We need the sealed housing that carries everything on a sewer crawler; 60 a year. Datum: midway between the axles (189 apart), at axle height; x forward, y left, z up, in mm.

- Axle units: 33 spigots, flanges on the flanks at y ±42.
- Gear plate, on a floor at z -18.5; gears reach 17.5 from the axle line.
- Motors: 22 diameter, y ±20.2, x -58.5 to 29.5.
- Lid: joint at z 24.5, 67 wide.
- Camera neck: axis z 7, 30 spigot from the nose at x 127, stepping to 24 at x 118.8. Two M6 cone-point screws hold it from below at x 122.3, 30 degrees either side of straight down; a 3 key under the spigot sets it upright; its plug meets an M10 x 0.75 socket in the wall behind.
- Skid, when fitted: M5 in the nose at y ±29, z 19.
- Tail at x -121: M16 x 1.5 connector at y 18.5, M8 x 1 valve at y -18.5, both z 5; tow eye on M5 at (±28, -13.5) and (0, 18).
- Side arm: 11 pin, x 15, z 14, both flanks.

Loads: 1,500 N rearward at the tow eye, 142 N m at the neck's step. 10 m of water outside, 0.5 bar of gas inside. Its weight gives grip: at least 2.5 kg.

Weight settles the material. Milled from brass bar, this shape comes to around 3 kg; in aluminium it would be about 1 kg. Bare brass takes sewage for the length of a run, but free-cutting brass loses zinc if it is left wet, and ammonia can crack it where it is stressed. So it must be rinsed and dried after each run, and its threads and thin walls looked over for cracks.

One opening in the top, 225 x 46 mm, takes the gears. The motors reach 31.2 mm from the middle, so below the ledges the room is undercut to 32. Low down between the axles, and up to the ledges aft of the side arms, it goes on to 39, which leaves 3 mm of flank. The undercuts have 22.5 mm corners, which a 45 mm cutter on a 12 mm neck can make after passing through the opening. The ledges left above carry the lid's O-ring groove, with screws and dowels outside the seal.

The end walls are thick where the loads come in: 14 mm at the nose, 9 at the tail. The neck's bore is stepped, so its O-ring seats in the 24 mm part and never rubs past the screw holes in the 30 mm part.

Each side-arm bore sits in a lug inside a U-shaped channel 8.5 mm deep. Behind the channel only 1.5 mm of wall is left.

The model, in CadQuery:

```python
"""Body."""

import math
import cadquery as cq

PITCH = {2: 0.4, 2.5: 0.45, 3: 0.5, 4: 0.7, 5: 0.8, 6: 1, 8: 1, 14: 1, 16: 1.5}  # M8, M14 and M16 are fine threads
TAP_ROOM = 1.6  # pitches of core hole under a thread
LEAD, LEAD_SMALL = 0.5, 0.3  # lead-in chamfers
GLAND_W = 2
GLAND_H = 1.2
DOWEL = 3
WHEELBASE = 189
NECK_Z = 7
TAIL, NOSE = -121, 127
BODY_L, BODY_X = NOSE - TAIL, (NOSE + TAIL) / 2
FLANK, BELLY, SEAM = 42, -28.5, 24.5
KEEL, LEDGE_EDGE = 8.5, 1  # chamfers under the body and along the ledges
LID_Y = 33.5
CHANNEL_X, CHANNEL_W, CHANNEL_Z, CHANNEL_R, CHANNEL_LIP = 15, 50, -4.5, 17, 4
LUG_W, LUG_Z, LUG_LIP, LUG_BORE = 20, 14, 2, 11
ROOM_BACK, ROOM_FRONT, ROOM_Y, ROOM_R = -112, 113, 23, 8.5  # opening under the lid
TAIL_WALL = ROOM_BACK - TAIL
DECK, SUMP, SUMP_BACK, RIB_Y = -18.5, -25.5, -64, 5  # floor of the gear room
CEILING, MOTOR_BAY_Y, SIDE_BAY_Y, BAY_R = 13.5, 32, 39, 22.5  # undercuts in the flanks
SIDE_BAY_END, SIDE_BAY_BREAK, SIDE_BAY_SILL = 59.5, -30, -7.5  # they keep clear of channel and axles
LID_SEAL_LAND = 2.2  # from the opening to the middle of the O-ring
LID_SCREWS = [(BODY_X + dx, y) for dx in (-75, 75) for y in (-29, 29)]
LID_THREAD = 6.6
LID_DOWELS, LID_DOWEL_DEPTH = [(-30, -30), (46, 30)], 4  # unevenly spaced, so that the lid fits one way only
NOSE_SCREWS, NOSE_THREAD = [(-29, 19), (29, 19)], 7.5  # they blank the holes for a skid
NECK_D, NECK_STEP, NECK_SEAL_D, NECK_SEAL_LEAD, NECK_STOP = 30, 118.8, 24, 0.8, 115  # stepped bore in the nose: the O-ring passes the screw holes without touching
NECK_LOCK_X, NECK_LOCK_ANGLES, NECK_LOCK = 122.3, (240, 300), (6, 16)  # two cone-point screws from below
NECK_LOCK_WELL, NECK_LOCK_TOP, NECK_LOCK_MOUTH = 6.2, 27, 42  # their wells, from the neck's axis
NECK_KEY_PROUD = 2
NECK_KEYWAY = (3.1, 5)
SOCKET_AT, VALVE_AT, VALVE_THREAD = (18.5, 5), (-18.5, 5), 8  # y, z in the tail
EYE_SCREWS, EYE_THREAD, EAR_SCREW, EAR_THREAD = [(-28, -13.5), (28, -13.5)], 9.5, (0, 18), 6.3
SPINE_SCREWS, SPINE_DOWELS, FLOOR_THREAD = [-80, -16, 16, 80], [-48, 48], 7.3
SPINE_DOWEL_DEPTH = 5
CARTRIDGE_D = 33
CARTRIDGE_PCD = 40
CARTRIDGE_THREAD = 6.3
BEVEL_BEARING = (10, 19, 5)
BEVEL_SPACER_W = 2
BEVEL_PINION_BACK = 17.5
BEVEL_CLIP_Z = BEVEL_PINION_BACK + 2 * BEVEL_BEARING[2] + BEVEL_SPACER_W
MOTOR_FLANGE_T = 4
MOTOR_SPIGOT_L = 2.5
MOTOR_APEX = BEVEL_CLIP_Z + MOTOR_SPIGOT_L + MOTOR_FLANGE_T  # from the motor's face to the apex
MOTOR_X = MOTOR_APEX - WHEELBASE / 2
MOTOR_Y = 20.2
FOOT_SCREWS = [32.5, 39.5]
FOOT_DOWELS = [28, 44]
FOOT_DOWEL_DEPTH = 4.5
NOSE_SOCKET = dict(thread=10, pitch=0.75, flat=4.6, length=4.2, flange=(14.5, 1.5), gland=(10.7, 13.3), well=(7, 2), shell=(9, 7.3), mate=(7, 3.3), nut=(12, 2))
SOCKET = dict(thread=16, flange=(20, 4), tail=TAIL_WALL, mate=(12, 8))  # M12 circular connector
SIDES = (-1, 1)


def polar(radius, angle):
    return radius * math.cos(math.radians(angle)), radius * math.sin(math.radians(angle))


def bored(seats, d, depth, lead=LEAD_SMALL):
    return seats.cskHole(d, d + 2 * lead, 90, depth)


def tapped(seats, size, depth):
    return seats.cboreHole(size - PITCH[size], size, depth, depth + TAP_ROOM * PITCH[size])


def radial(angle, radius, x):
    """A workplane round the neck's axis that looks outward."""
    y, z = polar(radius, angle)
    return cq.Workplane(cq.Plane(origin=(x, y, NECK_Z + z), xDir=(1, 0, 0), normal=(0, *polar(1, angle))))


def facing(side, y, x=0):
    """The workplane at y on the right (-1) or left (1), looking outward, with its y up."""
    return cq.Workplane(cq.Plane(origin=(x, side * y, 0), xDir=(-side, 0, 0), normal=(0, side, 0)))


def back_face(x):
    return cq.Workplane(cq.Plane(origin=(x, 0, 0), xDir=(0, 1, 0), normal=(-1, 0, 0)))


def slot_between(x0, x1, half_width, radius, floor, roof, y=0):
    return (
        cq.Workplane("XY", origin=((x0 + x1) / 2, y, floor))
        .rect(x1 - x0, 2 * half_width)
        .extrude(roof - floor)
        .edges("|Z")
        .fillet(radius)
    )


CARTRIDGE_SCREWS = [polar(CARTRIDGE_PCD / 2, 45 + 90 * k) for k in range(4)]
BRACKET_SCREWS, BRACKET_DOWELS = ([(MOTOR_X - dx, side * MOTOR_Y) for side in SIDES for dx in holes] for holes in (FOOT_SCREWS, FOOT_DOWELS))
SIDE_BAYS = [(-SIDE_BAY_END, SIDE_BAY_END, DECK, SIDE_BAY_SILL), (-SIDE_BAY_END, SIDE_BAY_BREAK, SIDE_BAY_SILL, CEILING)]  # from, to, floor, roof


def opening(floor, grow=0):
    return slot_between(ROOM_BACK - grow, ROOM_FRONT + grow, ROOM_Y + grow, ROOM_R + grow, floor, SEAM)


def sump(side):
    return slot_between(SUMP_BACK, ROOM_FRONT, (ROOM_Y - RIB_Y) / 2, ROOM_R, SUMP, DECK, side * (ROOM_Y + RIB_Y) / 2)


def neck_bore():
    bore, seal = NECK_D / 2, NECK_SEAL_D / 2
    return (
        cq.Workplane("XZ", origin=(0, 0, NECK_Z))
        .polyline([
            (NOSE, 0),
            (NOSE, bore + LEAD),
            (NOSE - LEAD, bore),
            (NECK_STEP, bore),
            (NECK_STEP, seal + NECK_SEAL_LEAD),
            (NECK_STEP - NECK_SEAL_LEAD, seal),
            (NECK_STOP, seal),
            (NECK_STOP, 0),
        ])
        .close()
        .revolve(360, (0, 0, 0), (1, 0, 0))
    )


def nose_keyway():
    width, length = NECK_KEYWAY[0], NECK_D / 4
    return (
        cq.Workplane("YZ", origin=(NOSE, 0, NECK_Z))
        .center(0, -NECK_D / 2 - NECK_KEY_PROUD + length / 2)
        .slot2D(length + width, width, 90)
        .extrude(-NECK_KEYWAY[1])
    )


def nose_socket_hole():
    """A round hole with a flat on +y."""
    radius, flat = (NOSE_SOCKET["thread"] + 0.1) / 2, NOSE_SOCKET["flat"] + 0.05
    half = math.sqrt(radius**2 - flat**2)
    return (
        cq.Workplane("YZ", origin=(ROOM_FRONT, 0, NECK_Z))
        .moveTo(flat, -half)
        .lineTo(flat, half)
        .threePointArc((-radius, 0), (flat, -half))
        .close()
        .extrude(NECK_STOP - ROOM_FRONT)
    )


def flank_channel(side):
    """The U round the accessory lug, open at the top."""
    half, lug, over = CHANNEL_W / 2, LUG_W / 2, SEAM + 2 * CHANNEL_LIP
    return (
        facing(side, LID_Y, CHANNEL_X)
        .moveTo(-half - 2 * CHANNEL_LIP, over)
        .lineTo(-half - 2 * CHANNEL_LIP, SEAM)
        .lineTo(-half - CHANNEL_LIP, SEAM)
        .tangentArcPoint((CHANNEL_LIP, -CHANNEL_LIP))
        .lineTo(-half, CHANNEL_Z + CHANNEL_R)
        .tangentArcPoint((CHANNEL_R, -CHANNEL_R))
        .lineTo(half - CHANNEL_R, CHANNEL_Z)
        .tangentArcPoint((CHANNEL_R, CHANNEL_R))
        .lineTo(half, SEAM - CHANNEL_LIP)
        .tangentArcPoint((CHANNEL_LIP, CHANNEL_LIP))
        .lineTo(half + 2 * CHANNEL_LIP, SEAM)
        .lineTo(half + 2 * CHANNEL_LIP, over)
        .close()
        .moveTo(-lug, LUG_Z)
        .lineTo(-lug, SEAM - LUG_LIP)
        .tangentArcPoint((LUG_LIP, LUG_LIP))
        .lineTo(lug - LUG_LIP, SEAM)
        .tangentArcPoint((LUG_LIP, -LUG_LIP))
        .lineTo(lug, LUG_Z)
        .threePointArc((0, LUG_Z - lug), (-lug, LUG_Z))
        .close()
        .extrude(FLANK - LID_Y)
    )


body = (
    cq.Workplane("XY", origin=(BODY_X, 0, BELLY))
    .box(BODY_L, 2 * FLANK, SEAM - BELLY, centered=(True, True, False))
    .faces("<Z")
    .edges()
    .chamfer(KEEL)
    .faces(">Z")
    .edges("|X")
    .chamfer(LEDGE_EDGE)
)

# gear room with its sumps, and the bays under the ledges
body = body.cut(opening(DECK))
body = body.cut(slot_between(ROOM_BACK, ROOM_FRONT, MOTOR_BAY_Y, BAY_R, DECK, CEILING))
for x0, x1, floor, roof in SIDE_BAYS:
    body = body.cut(slot_between(x0 - BAY_R, x1 + BAY_R, SIDE_BAY_Y, BAY_R, floor, roof))
for side in SIDES:
    body = body.cut(sump(side))

# seat of the lid
seal = opening(SEAM - GLAND_H, LID_SEAL_LAND + GLAND_W / 2).cut(opening(SEAM - GLAND_H, LID_SEAL_LAND - GLAND_W / 2))
body = body.cut(seal)
lid_seat = cq.Workplane("XY", origin=(0, 0, SEAM))
body = tapped(body.copyWorkplane(lid_seat).pushPoints(LID_SCREWS), 4, LID_THREAD)
body = bored(body.copyWorkplane(lid_seat).pushPoints(LID_DOWELS), DOWEL, LID_DOWEL_DEPTH)

# seats of the spine and the motor brackets
deck = cq.Workplane("XY", origin=(0, 0, DECK))
body = tapped(body.copyWorkplane(deck).pushPoints([(x, 0) for x in SPINE_SCREWS] + BRACKET_SCREWS), 3, FLOOR_THREAD)
body = bored(body.copyWorkplane(deck).pushPoints([(x, 0) for x in SPINE_DOWELS]), DOWEL, SPINE_DOWEL_DEPTH)
body = bored(body.copyWorkplane(deck).pushPoints(BRACKET_DOWELS), DOWEL, FOOT_DOWEL_DEPTH)

# flanks: channel, lug and axle bores
axles = [(-WHEELBASE / 2, 0), (WHEELBASE / 2, 0)]
cartridge_screws = [(x + dx, z + dz) for x, z in axles for dx, dz in CARTRIDGE_SCREWS]
for side in SIDES:
    body = body.cut(flank_channel(side))
    flank = facing(side, FLANK)
    body = bored(body.copyWorkplane(flank).pushPoints([(-side * CHANNEL_X, LUG_Z)]), LUG_BORE, FLANK - LID_Y)
    body = bored(body.copyWorkplane(flank).pushPoints(axles), CARTRIDGE_D, FLANK, LEAD)
    body = tapped(body.copyWorkplane(flank).pushPoints(cartridge_screws), 3, CARTRIDGE_THREAD)

# nose: the head's seat with its keyway, socket and screws
body = body.cut(neck_bore()).cut(nose_keyway()).cut(nose_socket_hole())
for angle in NECK_LOCK_ANGLES:
    body = (
        body.copyWorkplane(radial(angle, NECK_LOCK_MOUTH, NECK_LOCK_X))
        .pushPoints([(0, 0)])
        .cboreHole(NECK_LOCK[0], NECK_LOCK_WELL, NECK_LOCK_MOUTH - NECK_LOCK_TOP, NECK_LOCK_MOUTH - NECK_SEAL_D / 2)
    )
nose_face = cq.Workplane("YZ", origin=(NOSE, 0, 0))
body = tapped(body.copyWorkplane(nose_face).pushPoints(NOSE_SCREWS), 5, NOSE_THREAD)

# tail: connector, fill valve and tow eye
tail_face = back_face(TAIL)
for (y, z), size in ((SOCKET_AT, SOCKET["thread"]), (VALVE_AT, VALVE_THREAD)):
    body = body.copyWorkplane(tail_face).pushPoints([(y, -z)]).hole(size, TAIL_WALL + ROOM_R)
body = tapped(body.copyWorkplane(tail_face).pushPoints([(y, -z) for y, z in EYE_SCREWS]), 5, EYE_THREAD)
body = tapped(body.copyWorkplane(tail_face).pushPoints([(EAR_SCREW[0], -EAR_SCREW[1])]), 5, EAR_THREAD)

result = body
```
